- Covers the soft cushion under a wearer's right shoulder blade.
- Cushion: 12 mm thick, about 100 wide and 190 high, with eleven corners. It lies on three flats that meet at 27° and 16°.
- Seven of its edges lie on one flat each; four short ones, up to 27 mm, cross from one flat to the next.
- Under it: a firm pad that shows at least 8 mm beside each of those seven edges, and at least 6 mm beside the four short ones. The cover is fixed there.
- Up to about 125 N presses on it, and it rubs on clothing all day. Sweat.
- 60 a year; the left side is made to match.

A sewn box cover would put seams against the shoulder blade. I cut this one flat from 0.5 mm cloth, face and flaps in one piece, so the face has no seam at all.

Each of the seven edges that stay on one flat gets its own flap. It folds down the cushion's 12 mm side, then turns outward as a 7 mm hem, which is bonded to the pad and stays inside the 8 mm that shows. The flaps stop 1.5 mm short of each corner, so neighbours don't bunch up when folded.

The four short edges that cross a crease have no flap, because a straight fold can't follow them. Two of them adjoin, so the flaps alone leave three gaps in the 12 mm side, about 23, 30 and 49 mm long at the pad. At the other four corners, where two flaps meet, they leave a gap of 3 mm too. With flaps alone, the foam in all seven lies open to sweat and rubbing, and along the three long ones the cut edge of the face is loose and lifts. That isn't good enough for all-day wear.

So each of the seven gaps has a patch of the same cloth, bonded on before the cover. It laps 5 mm under the face, 5 mm behind the flap at each end and 5 mm out onto the pad, inside the 6 mm that shows beside the short edges. Its laps are slit at the creases and corners. The loose edge of the face is then bonded down on it. That still takes no sewing.

CAD program (CadQuery, mm):

```python
"""Right back cover."""

from math import acos, degrees, radians, tan
import cadquery as cq

Y, Z = cq.Vector(0, 1, 0), cq.Vector(0, 0, 1)
FRAME_T = 3
PLATE_T = 2
CHANNEL_DEPTH = 20
WING_CREASE, WING_FOLD = ((104, 345), (46, 462)), 27
TOP_CREASE, TOP_FOLD = 483, 16
WEB_T = 1.5
FOAM_T = 8
CUSHION_T, CLOTH_T, CLOTH_R, HEM = 12, 0.5, 1, 7  # soft foam on the firm foam of a pad, and its cover
PATCH_LAP = 5  # of a patch under the face, behind a flap and out on the pad


def strip(frame, x0, x1, half):
    """A rectangle from x0 to x1 along a fold's frame, half to each side."""
    return cq.Workplane(frame).moveTo((x0 + x1) / 2, 0).rect(x1 - x0, 2 * half)


def turned(vector, axis, angle):
    place = cq.Location((0, 0, 0), axis, angle) * cq.Location(vector)
    return cq.Vector(*place.toTuple()[0])


class Panel:
    """A flat stretch of a folded sheet. place carries the blank's coordinates to the piece; its underside is z = 0."""

    def __init__(self, t, place, inside):
        self.t, self.place, self.inside, self.folds = t, place, inside, []
        self.plane = cq.Plane(place)

    def flat(self, point, way=None):
        """Where a point lies on the blank, carried onto this panel along way."""
        normal = self.plane.zDir
        way = normal if way is None else way
        return self.plane.toLocalCoords(point - way * (normal.dot(point - self.plane.origin) / normal.dot(way)))

    def seen(self, x, z):
        """The corner of the blank that lies at x and z as seen from behind."""
        return self.flat(cq.Vector(x, 0, z), Y)

    def at(self, point, lift=0):
        return self.plane.toWorldCoords(cq.Vector(point.x, point.y, lift))

    def bend(self, start, way, angle, r, half=2000):
        """Folds what lies beyond start, and within half to each side of it, up if the angle is positive. Gives the next panel."""
        frame = cq.Plane(start, way, Z)
        k = 0.38 if r <= self.t else 0.43 if r <= 3 * self.t else 0.5
        allowance = radians(abs(angle)) * (r + k * self.t)
        centre = self.t + r if angle > 0 else -r
        fold = dict(frame=frame, angle=angle, allowance=allowance, centre=centre, half=half)
        fold["panel"] = Panel(self.t, self.curled(fold, allowance), start + way * allowance)
        self.folds.append(fold)
        return fold["panel"]

    def curled(self, fold, s):
        """The place of the blank's line that lies s into a bend."""
        frame, centre = cq.Location(fold["frame"]), fold["centre"]
        turn = cq.Location((0, 0, 0), (0, 1, 0), -fold["angle"] * s / fold["allowance"])
        return self.place * frame * cq.Location((0, 0, centre)) * turn * cq.Location((-s, 0, -centre)) * frame.inverse

    def fold(self, origin, normal, r):
        """Folds the sheet until its underside lies in the plane through origin."""
        normal = self.plane.toLocalCoords(self.plane.origin + normal.normalized())
        across = cq.Vector(normal.x, normal.y, 0).normalized()
        reach = (self.plane.toLocalCoords(origin) - self.inside).dot(normal) / across.dot(normal)
        way = across * (1 if reach > 0 else -1)
        angle = degrees(acos(normal.z)) * (-1 if reach > 0 else 1)
        setback = (r + self.t * (angle > 0)) * tan(radians(abs(angle)) / 2)
        return self.bend(self.inside + way * (abs(reach) - setback), way, angle, r)

    def solids(self, blank):
        """The pieces of the folded sheet, from the flat blank."""
        out = []
        for fold in self.folds:
            frame, allowance, half = fold["frame"], fold["allowance"], fold["half"]
            zone = blank.intersect(strip(frame, 0, allowance, half).extrude(1, both=True))
            beyond = blank.intersect(strip(frame, allowance, 2000, half).extrude(1, both=True))
            blank = blank.cut(strip(frame, 0, 2000, half).extrude(1, both=True))
            for piece in zone.solids().vals():
                out.append(self.bent(fold, piece))
            out += fold["panel"].solids(beyond)
        return out + [piece.moved(self.place) for piece in blank.solids().vals()]

    def bent(self, fold, piece):
        allowance, frame = fold["allowance"], cq.Location(fold["frame"])
        edges = [(e.startPoint(), e.endPoint()) for e in piece.moved(frame.inverse).Edges()]

        def section(s):
            ys = [p.y for edge in edges for p in edge if abs(p.x - s) < 1e-4]
            ys += [a.y + (b.y - a.y) * (s - a.x) / (b.x - a.x) for a, b in edges if (a.x - s) * (b.x - s) < 0]
            corners = [(s, min(ys), 0), (s, max(ys), 0), (s, max(ys), self.t), (s, min(ys), self.t)]
            return cq.Wire.makePolygon(corners, close=True).moved(self.curled(fold, s) * frame)

        if abs(fold["angle"]) == 90:  # a flap or its hem, cut square
            hinge = cq.Plane(self.place * frame)
            start = hinge.toWorldCoords(cq.Vector(0, 0, fold["centre"]))
            end = start + hinge.yDir * (-1 if fold["angle"] > 0 else 1)
            return cq.Solid.revolve(cq.Face.makeFromWires(section(0)), 90, start, end)
        return cq.Solid.makeLoft([section(allowance * i / 4) for i in range(5)])


WING_Y = FRAME_T + CHANNEL_DEPTH  # the back of the wing, the folded plate that carries the firm pad


def wing_planes(inward=0):
    """Origin and inward normal of a wing's side facet and top facet, this far inside its outer face."""
    low, high = (cq.Vector(x, WING_Y, z) for x, z in WING_CREASE)
    first = turned(Y, high - low, WING_FOLD)
    corner = cq.Vector(high.x, WING_Y - first.z / first.y * (TOP_CREASE - high.z), TOP_CREASE)
    second = turned(first, first.cross(Z), -TOP_FOLD)
    return (high + first * inward, first), (corner + second * inward, second)


def wing(flange, r, inward=0, top_inward=0):
    first, second = wing_planes(inward)[0], wing_planes(top_inward)[1]
    facet = flange.fold(*first, r)
    facet.inside = facet.flat(cq.Vector(100, 0, 430), Y)
    return facet, facet.fold(*second, r)


PAD_Y = WING_Y + PLATE_T
CUSHION_RIMS = [(0, [(42, 447), (30, 420), (30, 338), (94, 338)]), (1, [(100, 364), (124, 464)]), (2, [(128, 482), (130, 512), (76, 528), (62, 484)]), (1, [(56, 468)])]


def wing_layer(t, inward):
    """The three flats of a layer that lies so far inside the back pad's outer face."""
    place = cq.Location(cq.Plane((0, PAD_Y + inward, 0), (-1, 0, 0), (0, 1, 0)))
    base = Panel(t, place, cq.Vector(-50, 380, 0))
    return base, *wing(base, CUSHION_T, PLATE_T + inward, PLATE_T + WEB_T + inward)


def flap(panel, a, b, depth, hem):
    """Folds a cover down over its cushion's edge from a to b, and its hem outward. Gives the flap on the blank."""
    half, way = (b - a).Length / 2 - CLOTH_R - CLOTH_T, (b - a).normalized().cross(Z)
    way = way * (1 if way.dot(a - panel.inside) > 0 else -1)
    start = (a + b) * 0.5 - way * (CLOTH_R - 0.05)
    wall = panel.bend(start, way, -90, CLOTH_R, half + 0.5)
    crease = start + way * (panel.folds[-1]["allowance"] + depth - 2 * CLOTH_R - CLOTH_T)
    wall.bend(crease, way, 90, CLOTH_R)
    end = crease + way * (wall.folds[-1]["allowance"] + hem - 2 * CLOTH_R)
    return strip(panel.folds[-1]["frame"], -1, (end - start).Length, half).extrude(CLOTH_T)


def back_cover():
    """Cloth over the cushion and down its edges, bonded to the back pad by its hems."""
    under, over = wing_layer(CUSHION_T, FOAM_T), wing_layer(CLOTH_T, FOAM_T + CUSHION_T)
    rims = [(over[k], [over[k].flat(under[k].at(under[k].seen(x, z))) for x, z in rim]) for k, rim in CUSHION_RIMS]
    over[2].inside = sum(rims[2][1], cq.Vector(0, 0, 0)) * (1 / len(rims[2][1]))
    blank = (
        cq.Workplane("XY")
        .polyline([(p.x, p.y) for _, rim in rims for p in rim])
        .close()
        .offset2D(-CLOTH_R, "intersection")
        .extrude(CLOTH_T)
    )
    for panel, rim in rims:
        for a, b in zip(rim, rim[1:]):
            blank = blank.union(flap(panel, a, b, CUSHION_T, HEM))
    first, *others = over[0].solids(blank)
    return first.fuse(*others).clean()


def placed(panel, point, lift):
    """Where a point of the blank lies on the folded sheet, this far above its underside."""
    for fold in panel.folds:
        s = fold["frame"].toLocalCoords(point).x
        if s > fold["allowance"]:
            return placed(fold["panel"], point, lift)
        if s > 0:
            return cq.Plane(panel.curled(fold, s)).toWorldCoords(cq.Vector(point.x, point.y, lift))
    return panel.at(point, lift)


def back_patches():
    """Cloth over the foam that the flaps leave bare, bonded on before the cover.
    Drawn sunk by half its thickness into the cover, so that the bond makes them one solid, and without the slits in its laps."""
    under, runs = wing_layer(CUSHION_T, FOAM_T), [[]]
    for k, rim in CUSHION_RIMS:
        for n, (x, z) in enumerate(rim):
            if n:  # a flap lies between this corner and the one before
                runs.append([])
            corner = under[k].seen(x, z)
            runs[-1].append(cq.Vector(corner.x, corner.y, 0))
    last_run = runs.pop()
    runs[0] = last_run + runs[0]
    inner, half = -CLOTH_R - PATCH_LAP, CLOTH_T / 2
    top, low = CUSHION_T + half, CUSHION_T - half
    # Out from the cushion's edge, and up from the pad; bevelled to stay inside the round fold of a flap
    profile = [(inner, top), (inner / 2, top), (-half, top), (half, low), (half, half), (PATCH_LAP, half),
               (PATCH_LAP, -half), (-half, -half), (-half, low), (inner / 2, low), (inner, low)]
    patches = []
    for before, here, after in zip([runs[-1], *runs], runs, [*runs[1:], runs[0]]):
        first, last = (a + (b - a).normalized() * (CLOTH_R + CLOTH_T + PATCH_LAP) for a, b in ((here[0], before[-1]), (here[-1], after[0])))
        path = [first, *here, last]
        ways = [(b - a).normalized().cross(Z) * -1 for a, b in zip(path, path[1:])]
        rows = [[(p + (m + n) * (out / (1 + m.dot(n))), lift) for out, lift in profile] for p, m, n in zip(path, [ways[0], *ways], [*ways, ways[-1]])]
        sections = []
        for k, (a, b) in enumerate(zip(rows, rows[1:])):
            steps = 8 if 0 < k < len(here) else 1  # small steps where the edge crosses a crease
            sections += [[placed(under[0], p + (q - p) * (i / steps), lift) for (p, lift), (q, _) in zip(a, b)] for i in range(steps)]
        sections.append([placed(under[0], p, lift) for p, lift in rows[-1]])
        facets = [sections[0][::-1], sections[-1]]
        for a, b in zip(sections, sections[1:]):
            for i in range(len(a)):
                facets += [[a[i - 1], a[i], b[i]], [a[i - 1], b[i], b[i - 1]]]
        faces = [cq.Face.makeFromWires(cq.Wire.makePolygon(facet, close=True)) for facet in facets]
        patches.append(cq.Solid.makeSolid(cq.Shell.makeShell(faces)).clean())
    return patches


result = cq.Workplane(obj=back_cover().fuse(*back_patches()).clean())
```
